Design the left side of a cutlery drawer; 9,000 a year. The drawer holds 100 N, weighs 35 N itself and runs out 300 mm, half its weight on each side.

Datums: the drawer's middle, the rear face of its front, and the centreline of the runner.

- Runner: on the outer face, 161 mm from the middle. Screws 4 x 16, 14 mm entering, at 38, 153 and 268 mm behind the front.
- Front: 152 mm from the middle it has a cam bolt 35 mm above the runner line and an 8 x 30 mm dowel 29 below, in a hole 12 deep. The cam is 15 mm, with 34 mm reach.
- Drawer bottom: 3 mm thick, underside 65 mm below the line, edge 148.5 mm from the middle.
- Drawer back: 18 mm thick, centred 291 mm behind the front, two 4 x 40 screws, 40 mm above and below the line.

The front covers 100 mm below the line to 129 above. The cabinet's back is 314 mm behind the front.

An 18 mm MDF board suits the cam, whose pocket is 13.5 mm deep, and the runner screws, whose pilots are 15. Both leave at least 3 mm of board behind them.

I make it 300 mm long, so it ends flush with the drawer back and 14 mm short of the cabinet's back. It is 150 high, centred on the runner line and hidden behind the front.

The bottom sits in a groove 3.4 mm wide and 6 deep, with 10 mm of board left under it to carry the load. The groove runs right through, which is simple to cut and lets the bottom slide in from behind before the back closes it.

The cam pocket is on the inner face, because the outer one has the runner. The two back screws go in from outside, and their heads are countersunk so that they stay out of the runner gap.

The model, in CadQuery:

```python
"""Left drawer side.

The origin is the middle of the board: on the runner line, 150 mm behind the front
and 152 mm left of the drawer's middle. +X points into the drawer, +Y to the rear.
"""

import cadquery as cq

BOARD = 18
GROOVE_W = 3.4
GROOVE_D = 6
CAM_D = 15
CAM_DEPTH = 13.5
CAM_REACH = 34
BOLT_BORE = 8
DOWEL_D = 8
EDGE_DEPTH = 19
RUNNER_SCREW_LENGTH, RUNNER_SCREW_PILOT = 16, 2.8
BOARD_SCREW_D, BOARD_SCREW_CLEAR = 4, 4.5
BUFFER_H = 3
RUNNER_L = 300
RUNNER_HEAD = 2
MOVING_HOLES = (35, 150, 265)
BOX_H, BOX_FLOOR, BOX_RUNNER = 150, 10, 75
BOX_ROW, BOX_SCREWS = ((110,), (46,)), (35, 115)

# Workplanes that start at the lower front corner of the board
FRONT_Y, BOTTOM_Z = -RUNNER_L / 2, -BOX_H / 2
front = cq.Workplane("XZ", origin=(0, FRONT_Y, BOTTOM_Z))
inside = cq.Workplane("YZ", origin=(BOARD / 2, FRONT_Y, BOTTOM_Z))
outside = cq.Workplane("ZY", origin=(-BOARD / 2, FRONT_Y, BOTTOM_Z))

cams, dowels = BOX_ROW

side = cq.Workplane("XY").box(BOARD, RUNNER_L, BOX_H)

# In the board that butts with its edge: dowel holes, bolt holes and cam pockets.
side = (
    side.copyWorkplane(front)
    .pushPoints([(0, z) for z in dowels])
    .hole(DOWEL_D, EDGE_DEPTH)
    .copyWorkplane(front)
    .pushPoints([(0, z) for z in cams])
    .hole(BOLT_BORE, CAM_REACH)
    .copyWorkplane(inside)
    .pushPoints([(CAM_REACH, z) for z in cams])
    .hole(CAM_D, CAM_DEPTH)
)

# Pilot holes for the runner, and countersunk holes for the back
side = (
    side.copyWorkplane(outside)
    .pushPoints([(BOX_RUNNER, BUFFER_H + y) for y in MOVING_HOLES])
    .hole(RUNNER_SCREW_PILOT, RUNNER_SCREW_LENGTH + 1 - RUNNER_HEAD)
    .copyWorkplane(outside)
    .pushPoints([(z, RUNNER_L - BOARD / 2) for z in BOX_SCREWS])
    .cskHole(BOARD_SCREW_CLEAR, 2 * BOARD_SCREW_D, 90)
)

# Groove for the floor, open at both ends
side = (
    side.copyWorkplane(inside)
    .center(RUNNER_L / 2, BOX_FLOOR + GROOVE_W / 2)
    .rect(RUNNER_L + 2, GROOVE_W)
    .cutBlind(-GROOVE_D)
)

result = side
```
